Hard plastic fingers grip a round glass vase, and something softer has to lie between.

- The finger is 18 mm high. Its inner side runs through these points (mm along the finger, then depth away from the glass): 17 / 0, 34 / −6, 47 / −6, 60 / −1.3, 73 / −6, 86 / −6. Negative is toward the glass. This side is cored out: what carries a load there is 2.5 mm side walls, 1.8 mm ribs across it at 31, 50 and 70, and a 6 mm boss for each screw.
- Two 2.9 mm tapping screws enter the finger at 40 and 80. Their heads are 5.5 mm across and 2.4 mm high, and must never touch the glass.
- The glass is 61 to 68 mm across at the middle of a finger's height, flaring by up to 4 mm over 16 mm of height, with its centre opposite 60. It should centre itself there.
- Each finger presses with up to 70 N.
- A hinged tip starts at 88, and the finger's holder ends at 16.
- No marks on the glass; worn ones are exchanged by hand.
- Number a year: 16,000.

NBR grips glass without scratching it. It has to be a white grade, as the carbon black in ordinary NBR rubs off and leaves streaks. At 16,000 a year a pressing mould is worthwhile, and it forms the screw holes too.

Along the V, the pad's face lies 4.5 mm in front of the finger's side, so the finger's V becomes a rubber V with 20° flanks. Glass of 61 to 68 mm touches these flanks 10.4 to 11.6 mm from the middle, inside their 13 mm, and so centres itself on two lines. Each line takes 70 / (2 × cos 20°) = 37 N. The finger's ribs at 50 and 70 back the rubber there, their middles 0.4 to 1.6 mm from the lines. Where the glass flares, it meets one edge of the pad first, at up to about 70 mm across. That is 12 mm from the middle, still on the flanks, and the rubber gives there.

At 16 mm high, the pad stays 1 mm inside the finger's edges. Its rear end thins to 1.8 mm where it nears the holder.

The screw heads sit in 6 mm counterbores, on a 1.8 mm floor of rubber. That leaves them 0.3 mm below the face, and lower once they squeeze the floor. Both screws also lie outside the V, away from the glass. Two screws are all that has to come out for a new pad.

The model, in CadQuery:

```python
"""Finger pad."""

import math
import cadquery as cq

FINGER_V, V_SLOPE, V_HALF = (60, -1.3), 20, 13  # the root of the V
V_END = FINGER_V[1] - V_HALF * math.tan(math.radians(V_SLOPE))
PAD_START, PAD_RAMP, PAD_END = 17, 34, 86
PAD_HEIGHT, PAD_THICK, PAD_FLOOR = 16, 4.5, 1.8
PAD_SCREWS, PAD_COUNTERBORE = [40, 80], 6
PAD_SEAT = [
    (PAD_START, 0),
    (PAD_RAMP, V_END),
    (FINGER_V[0] - V_HALF, V_END),
    FINGER_V,
    (FINGER_V[0] + V_HALF, V_END),
    (PAD_END, V_END),
]
PAD_SCREW_D = 2.9

face = [(x, y - PAD_THICK) for x, y in PAD_SEAT[1:]]
pad = (
    cq.Workplane("XY")
    .polyline([(PAD_START, -PAD_FLOOR), *face, *PAD_SEAT[::-1]])
    .close()
    .extrude(PAD_HEIGHT / 2, both=True)
    .edges("|Z and >X and <Y")
    .fillet(1)
)
pad = (
    pad.copyWorkplane(cq.Workplane("XZ", origin=(0, V_END - PAD_THICK, 0)))
    .pushPoints([(x, 0) for x in PAD_SCREWS])
    .cboreHole(PAD_SCREW_D + 0.1, PAD_COUNTERBORE, PAD_THICK - PAD_FLOOR)
)

result = pad
```
